Inside a wheel hub, a hollow motor shaft has to drive three planet wheels at once, and all three should carry the same load although no hub is made perfectly. This part is the first gear and its link to the shaft. Datum: the shaft's gear-end face.
- Motor shaft: 40.5 mm long, bore 6 mm with a 0.3 mm chamfer at the gear end; a hexagon, 5.15 across flats, in the last 9 mm at the far end
- Planet wheels: 75 teeth, module 0.8, 20°, shift -0.2, on centres 36 mm from the axis, 2.5 to 9.5 mm in front of the datum
- Reduction 5:1
- Goes in with the rotor through an 18 mm hole
- Must not work its way out along the shaft
- Up to 5.1 N m and 3200 rpm, in grease
- Yearly need: 40

Equal load on three planets asks for a gear that can move sideways, so I give it no bearing. The 15 teeth sit on the end of a slender quill, which runs through the motor shaft and is driven by a hexagon at the far end. The quill is 5.6 mm in a 6 mm bore, so the gear can float 0.2 mm each way.

The hexagon, 5 mm across flats, is the weakest section: 5.1 N m gives about 220 MPa in torsion. Case-hardened 16MnCr5 carries that and gives hard teeth.

The teeth are 9.7 mm long and cover the planet wheels at both ends. A clip in a 4 mm groove near the hexagon's end holds the part, with 0.35 mm of end play. The groove lies past the driven length, so it carries no torque. A 0.4 mm fillet eases the step from gear to quill.

The quill is turned in short lengths, so it doesn't bend away from the tool. Milling, hobbing and hardening follow.

The model, in FreeCAD:

```python
"""Sun shaft. The sun has no bearing: it finds the place where all three planets take the same load.
The datum, the motor shaft's gear-end face, lies at z = -13.5; the gear lies below it, and the quill runs up along z."""

import math
import FreeCAD as App
import Part
from FreeCAD import Vector

ROTOR_BEARING = (10, 22, 6)
FIRST_MODULE = 0.8
SUN_TEETH = 15
SHIFT, PRESSURE_ANGLE = 0.2, 20
WHEEL_Z = -23
END_PLAY = 0.3
QUILL_D = 5.6
QUILL_HEX = (5, 9)
SUN_BACKLASH = 0.1
QUILL_ROOT, ROTOR_COLLAR, SUN_CLIP = 0.4, (13, 1.5), (4, 9, 0.7)  # DIN 6799
CUP_FLOOR = -6
REAR_BEARING_Z = 21
LEAD_IN = 0.5


def flank(module, count, shift, backlash, radius):
    """Half the angle of an involute tooth at a radius."""
    alpha = math.radians(PRESSURE_ANGLE)
    roll = math.acos(min(1, module * count / 2 * math.cos(alpha) / radius))
    return (math.pi / 2 + 2 * shift * math.tan(alpha) - backlash / module) / count + math.tan(alpha) - alpha - math.tan(roll) + roll


def tip_radius(module, count, shift):
    return module * (count / 2 + 1 + shift)


def teeth(module, count, shift, backlash):
    """The outline of a spur gear with a tooth on +x."""
    tip = tip_radius(module, count, shift)
    root = tip - 2.25 * module
    low = max(root, module * count / 2 * math.cos(math.radians(PRESSURE_ANGLE)))

    def at(radius, side, tooth):
        angle = 2 * math.pi * tooth / count + side * flank(module, count, shift, backlash, radius)
        return Vector(radius * math.cos(angle), radius * math.sin(angle), 0)

    edges = []
    for k in range(count):
        if low > root:
            edges.append(Part.makeLine(at(root, -1, k), at(low, -1, k)))
        edges.append(Part.Arc(at(low, -1, k), at((low + tip) / 2, -1, k), at(tip, -1, k)).toShape())
        edges.append(Part.Arc(at(tip, -1, k), at(tip, 0, k), at(tip, 1, k)).toShape())
        edges.append(Part.Arc(at(tip, 1, k), at((low + tip) / 2, 1, k), at(low, 1, k)).toShape())
        if low > root:
            edges.append(Part.makeLine(at(low, 1, k), at(root, 1, k)))
        edges.append(Part.Arc(at(root, 1, k), at(root, 0, k + 0.5), at(root, -1, k + 1)).toShape())
    return Part.Face(Part.Wire(edges))


FRONT_BEARING_Z = CUP_FLOOR - ROTOR_BEARING[2]
ROTOR_START = FRONT_BEARING_Z - ROTOR_COLLAR[1]
ROTOR_END = REAR_BEARING_Z + ROTOR_BEARING[2]
HEX_Z = ROTOR_END - QUILL_HEX[1]
SUN_TIP_Z, SUN_SHOULDER, CLIP_GROOVE = WHEEL_Z - LEAD_IN, ROTOR_START - END_PLAY, SUN_CLIP[2] + 0.05
SUN_END = ROTOR_END + CLIP_GROOVE + 1.5


def make_ring(bore, outside, length):
    """A plain ring; here it cuts the clip's groove."""
    return Part.makeCylinder(outside / 2, length).cut(Part.makeCylinder(bore / 2, length))


sun = Part.makeCylinder(QUILL_D / 2, SUN_END - SUN_SHOULDER, Vector(0, 0, SUN_SHOULDER))
sun = sun.makeChamfer(LEAD_IN, [e for e in sun.Edges if abs(e.CenterOfMass.z - SUN_END) < 0.01])
sun.rotate(Vector(0, 0, 0), Vector(0, 0, 1), 30)  # the seam lies on a flat of the hexagon, not on a corner

hex_radius = QUILL_HEX[0] / 2 / math.cos(math.pi / 6)
corners = [Vector(hex_radius * math.cos(k * math.pi / 3), hex_radius * math.sin(k * math.pi / 3), HEX_Z - 1) for k in range(6)]
hexagon = Part.Face(Part.makePolygon(corners + corners[:1])).extrude(Vector(0, 0, SUN_END))
sun = sun.cut(Part.makeCylinder(QUILL_D, SUN_END, Vector(0, 0, HEX_Z - 1)).cut(hexagon))

sun = sun.cut(make_ring(SUN_CLIP[0], SUN_CLIP[1], CLIP_GROOVE).translated(Vector(0, 0, ROTOR_END)))

outline = teeth(FIRST_MODULE, SUN_TEETH, SHIFT, SUN_BACKLASH).translated(Vector(0, 0, SUN_TIP_Z))
sun = sun.fuse(outline.extrude(Vector(0, 0, SUN_SHOULDER - SUN_TIP_Z)))
sun = sun.makeFillet(QUILL_ROOT, [e for e in sun.Edges if e.isClosed() and abs(e.CenterOfMass.z - SUN_SHOULDER) < 0.01])

result = sun
Part.show(result)
```
